This is the lower half of a toy robot's head, which a child closes round a visor and pushes on to the neck. Datum: centre of the seam on the neck's axis; x left, y back, z up.

- Outside: half an ellipsoid, semi-axes 39.8, 20.5 and 19.8 mm, with a ribbed chin and cheeks.
- Upper shell: four ribbed 2.8 mm pins, 5.5 mm long, at (±26, 4) and (±11, 10.5).
- Neck: seat at z = −19.2. Its column is 8.4 mm thick there, with a flat 3.5 mm behind the axis. At z = −4.5 it is 8.1 mm thick, above a groove of 6.8 mm.
- Visor: its window's lower corners are (±5.2, −3.7), (±14.2, −9.5) and (±31.5, −6.1) in x and z. Its back edge is at y = −3.
- Two 0.9 mm leads leave at the back.
- Lifting the robot by its head: 4 N.
- 100,000 a year, unpainted.

White ABS, moulded and parted at the seam, gives colour and snaps in one piece. The wall is 1.6 mm. A slide from the front forms the ribs of chin and cheeks, which would lock in a straight draw.

A sleeve takes the neck's column. Its flat keys the head, and crush ribs take up the play. Two fingers, 4 mm wide and 1.3 mm thick, rise from the sleeve and catch in the groove. They bend 0.6 mm over about 6 mm, a strain near 3%, which suits occasional removal but not daily use. Their catch is square and does not let go at a pull: to take the head off, lift off the upper shell and spread both tips by 0.6 mm. Lifting puts 4 N on 10 mm² of finger, 0.4 MPa. It bears about 1.3 mm inside each finger's middle, so 2 N × 1.3 mm on a section modulus of 1.13 mm³ adds 2.3 MPa of bending. The sum of 2.7 MPa is little for ABS, which yields near 40 MPa.

Four posts with 3 mm sockets meet the upper shell's pins, each webbed to the back wall. Small ribs at the ends stand 0.15 mm behind the visor's edge and trap it. A notch 4 mm wide in the rear edge lets the leads out, and the upper shell closes it.

The part in CadQuery (millimetres):

```python
"""Head bottom."""

import math
import cadquery as cq

RIB_DRAFT = math.tan(math.radians(0.6))  # ribs, posts and bores
PLAY = 0.15  # between mouldings that slide or lie together
FIT = 0.1  # round a pressed pin, between its crush ribs
CRUSH, CRUSH_R = 0.15, 0.5  # how far a crush rib stands into its mate, and its radius
COLUMN_D = 8.4
COLUMN_FLAT = 3.5
HEAD_Z, HEAD_A, HEAD_B, HEAD_DOWN, HEAD_WALL = 109.5, 39.8, 20.5, 19.8, 1.6
HEAD_SEAT = HEAD_Z - 19.2
FINGER_TOP, FINGER_W, FINGER_T, COLUMN_GROOVE = -4.6, 4, 1.3, 6.8  # two fingers in the head snap into a groove of the column
WINDOW = [(5.2, -3.7, 11), (14.2, -9.5, 9), (31.5, -6.1, 16), (38.6, 0.6, 6), (29.5, 8.9, 24), (13, 12.2, 90)]
VISOR_BACK, LIP_BACK = -3, -2
HEAD_POSTS, HEAD_PIN_D, SLEEVE_TOP = [(-26, 4), (26, 4), (-11, 10.5), (11, 10.5)], 3, -11
CHIN_RIBS = (-10.3, -14, -16.9)
CHEEK_RIB, CHEEK_SCOOP = ((19.5, -13.5), (30.5, -9.6), 1.6), ((18.6, -13.5), (31.6, -8.9), 3.8)  # ends and width
JAW_BAND = [(10.8, -17.6, 0), (26.2, -14.3, 0.5), (26.2, -15.8, 0), (10.8, -19, 0)]  # on either side of the chin


def outline(plane, height, corners, inset=0.0):
    """A closed wire of lines and arcs through corners (u, v, radius), moved inward by inset, at a height over the plane."""
    points = [cq.Vector(c[0], c[1]) for c in corners]
    around = lambda row: zip(row[-1:] + row[:-1], row, row[1:] + row[:1])
    hand = math.copysign(1, sum(b.cross(c).z for _, b, c in around(points)))
    inward = lambda a, b: cq.Vector(0, 0, hand).cross((b - a).normalized())
    points = [b + (inward(a, b) + inward(b, c)) * (inset / (1 + inward(a, b).dot(inward(b, c)))) for a, b, c in around(points)]
    bends = []
    for (a, b, c), corner in zip(around(points), corners):
        into, out = (b - a).normalized(), (c - b).normalized()
        if len(corner) < 3 or not corner[2]:
            bends.append([b])
            continue
        half = into.getAngle(out) / 2
        radius = max(corner[2] - inset * math.copysign(1, hand * into.cross(out).z), 0.3)
        run = min(radius * math.tan(half), 0.48 * (b - a).Length, 0.48 * (c - b).Length)
        bends.append([b - into * run, b + (out - into).normalized() * (run * math.tan(half / 2)), b + out * run])
    path = cq.Workplane(plane).workplane(offset=height).moveTo(bends[0][0].x, bends[0][0].y)
    for i, bend in enumerate(bends):
        if i:
            path = path.lineTo(bend[0].x, bend[0].y)
        if len(bend) == 3:
            path = path.threePointArc(bend[1], bend[2])
    return path.close()


def lofted(rows):
    """A solid through rows (z, corners, inset)."""
    return cq.Workplane(obj=cq.Solid.makeLoft([outline("XY", z, corners, inset).val() for z, corners, inset in rows], True))


def drafted(corners, start, end, draft=RIB_DRAFT):
    """Corners at their size at height start, shrinking by the draft toward end; a negative draft lets them grow."""
    return lofted([(start, corners, 0), (end, corners, draft * abs(end - start))])


def turned(corners, angle=360):
    """Corners (radius, z, corner radius) revolved about z."""
    return outline("XZ", 0, corners).revolve(angle, (0, 0), (0, 1))


def square(u0, u1, v0, v1, radius=0):
    return [(u0, v0, radius), (u1, v0, radius), (u1, v1, radius), (u0, v1, radius)]


def both_sides(corners):
    return [*corners, *((-c[0], *c[1:]) for c in corners[::-1] if c[0])]


def mirrored(corners):
    return [[(way * c[0], *c[1:]) for c in corners] for way in (1, -1)]


def crush_rib(at, high, low, lead_in):
    """A rib along z, whose centre lies CRUSH_R - CRUSH behind its mate's face. It keeps its height as far as a lead-in."""
    profile = [(0, high), (CRUSH_R, high), (CRUSH_R - 0.02, low + lead_in), (CRUSH_R - 0.35, low), (0, low)]
    return turned(profile).translate((*at, 0))


def egg(grow=0.0):
    """The lower half of the head's ellipsoid, grown all round."""
    a, b = HEAD_A + grow, HEAD_B + grow
    end = a - 0.2
    angle = math.degrees(math.acos(end / a))
    half = (
        cq.Workplane("XY")
        .ellipseArc(a, b, angle, 180 - angle, startAtCurrent=False)
        .lineTo(-end, 0)
        .lineTo(end, 0)
        .close()
        .revolve(180, (0, 0), (-1, 0))
    )
    flatten = cq.Matrix([[1, 0, 0, 0], [0, 1, 0, 0], [0, 0, (HEAD_DOWN + grow) / b, 0]])
    return cq.Workplane(obj=half.val().transformGeometry(flatten))


def from_front(corners, grow=0.0, back=LIP_BACK):
    return outline("XZ", -back, corners, -grow).extrude(30 + back)


def window(grow=0.0, back=VISOR_BACK + 0.4):
    return from_front(both_sides(WINDOW), grow, back)


def slot(a, b, width):
    a, b = cq.Vector(*a), cq.Vector(*b)
    along = (b - a).normalized() * (width / 2)
    across = cq.Vector(-along.y, along.x)
    return [(p.x, p.y, width / 2) for p in (a - along - across, b + along - across, b + along + across, a - along + across)]


def cheek_rib(corners):
    return egg(0.35).intersect(from_front(corners)).faces("<Y").edges().fillet(0.2)


def head_skin():
    ear = [(0, 31), (10.4, 31), (8.3, 36.6, 1), (7.2, 37.1), (6.3, 38.8, 1), (5.2, 39.2), (2.8, 41, 5), (0, 41.1)]
    skin = egg()
    for scoop in mirrored(slot(*CHEEK_SCOOP)):
        skin = skin.cut(from_front(scoop).cut(egg(-0.3)))
    skin = skin.union(egg(0.55).intersect(window(1.9, LIP_BACK)))  # lip round the visor
    for way in (1, -1):
        half = turned(ear, 180).rotate((0, 0, 0), (0, 0, 1), -90 * way)
        skin = skin.union(half.rotate((0, 0, 0), (0, 1, 0), 90 * way).translate((0, 1.8, 0)))
    skin = skin.union(egg(0.4).intersect(from_front(both_sides([(10.2, -24), (12.4, -7.4, 8.5)]))))  # chin
    for z in CHIN_RIBS:
        skin = skin.union(egg(0.9).intersect(from_front(slot((-7.3, z), (7.3, z), 1.3))))
    for rib in mirrored(slot(*CHEEK_RIB)):
        skin = skin.union(cheek_rib(rib))
    for band in mirrored(JAW_BAND):
        skin = skin.union(egg(0.55).intersect(from_front(band)))
    seat = HEAD_SEAT - HEAD_Z
    skin = skin.union(turned([(0, seat), (5.6, seat), (5.9, -17), (0, -17)]))  # seat on the neck
    below = cq.Workplane("XY", origin=(0, 0, seat - 10)).box(100, 100, 10, centered=(True, True, False))
    return skin.cut(below)


def fingers():
    """They rise from the sleeve, and their tips stand under the shoulder of the column's groove"""
    outer, y = COLUMN_D / 2 + FIT + FINGER_T, FINGER_W / 2
    foot = drafted(square(-outer - 0.05, outer + 0.05, -y - 1.3, y + 1.3, 1), SLEEVE_TOP, -21, -RIB_DRAFT)
    return [foot, *(drafted(finger, SLEEVE_TOP, FINGER_TOP) for finger in mirrored(square(COLUMN_GROOVE / 2 - 0.4, outer, -y, y)))]


def finger_room():
    """The room between the fingers, which narrows by a ramp to their barbs"""
    inner, barb, y = COLUMN_D / 2 + FIT, COLUMN_GROOVE / 2 + 0.05, FINGER_W / 2 + 0.1
    rows = [(HEAD_SEAT - HEAD_Z - 1, inner + 0.05), (FINGER_TOP - 2.2, inner - 0.1), (FINGER_TOP - 0.6, barb), (FINGER_TOP + 0.5, barb - 0.01)]
    return lofted([(z, square(-x, x, -y, y), (z - FINGER_TOP) * RIB_DRAFT) for z, x in rows])


def head_hollow():
    """The room in a shell, with its posts and the ribs behind the visor"""
    r = HEAD_PIN_D / 2
    post = [(r + 0.3, 0), (r + 1.1, 0), (r + 1.35, -20), (0, -20), (0, -12.5), (r - 12.5 * RIB_DRAFT, -12.5), (r, -0.3)]
    hollow = egg(-HEAD_WALL)
    hollow = hollow.cut(turned([(0, SLEEVE_TOP), (COLUMN_D / 2 + 1.4, SLEEVE_TOP), (COLUMN_D / 2 + 1.55, -21), (0, -21)]))  # sleeve for the neck
    for finger in fingers():
        hollow = hollow.cut(finger)
    for x, y in HEAD_POSTS:
        web = drafted(square(-0.5, 0.5, r + 0.6, HEAD_B), -0.4, -20, -RIB_DRAFT)
        hollow = hollow.cut(turned(post).translate((x, y, 0))).cut(web.translate((x, y, 0)))  # each is webbed to the back
    for x in (1, -1):
        hollow = hollow.cut(drafted(square(x * 33, x * 42, VISOR_BACK + PLAY, VISOR_BACK + 1.3), 0, -15, -RIB_DRAFT))
    return hollow


def column(start, end, grow=0.0):
    """The neck's column, from the head's seat: tapered, and keyed by a flat at its back"""
    sections = []
    for z in (start, end):
        radius = COLUMN_D / 2 + grow - z * RIB_DRAFT
        flat = COLUMN_FLAT + grow - z * RIB_DRAFT
        x = math.sqrt(radius**2 - flat**2)
        section = cq.Workplane("XY").workplane(offset=z).moveTo(-x, flat).threePointArc((0, -radius), (x, flat)).close()
        sections.append(section.val())
    return cq.Workplane(obj=cq.Solid.makeLoft(sections, True))


def column_seat():
    end = SLEEVE_TOP + HEAD_Z - HEAD_SEAT + 0.2
    behind = CRUSH_R - CRUSH - end * RIB_DRAFT
    seat = column(-1, end, FIT)
    for way in (1, -1):
        seat = seat.cut(crush_rib((0, -COLUMN_D / 2 - behind), end, 1, 4).rotate((0, 0, 0), (0, 0, 1), way * 30))
        seat = seat.cut(crush_rib((way * 1.2, COLUMN_FLAT + behind), end, 1, 4))
    return seat.translate((0, 0, HEAD_SEAT - HEAD_Z)).union(finger_room())


def lead_notch():
    return outline("XZ", -HEAD_B - 2, square(-2, 2, -2.6, 1, 1)).extrude(6)


shell = head_skin().cut(head_hollow())
shell = shell.cut(window()).cut(column_seat()).cut(lead_notch())

result = shell
```
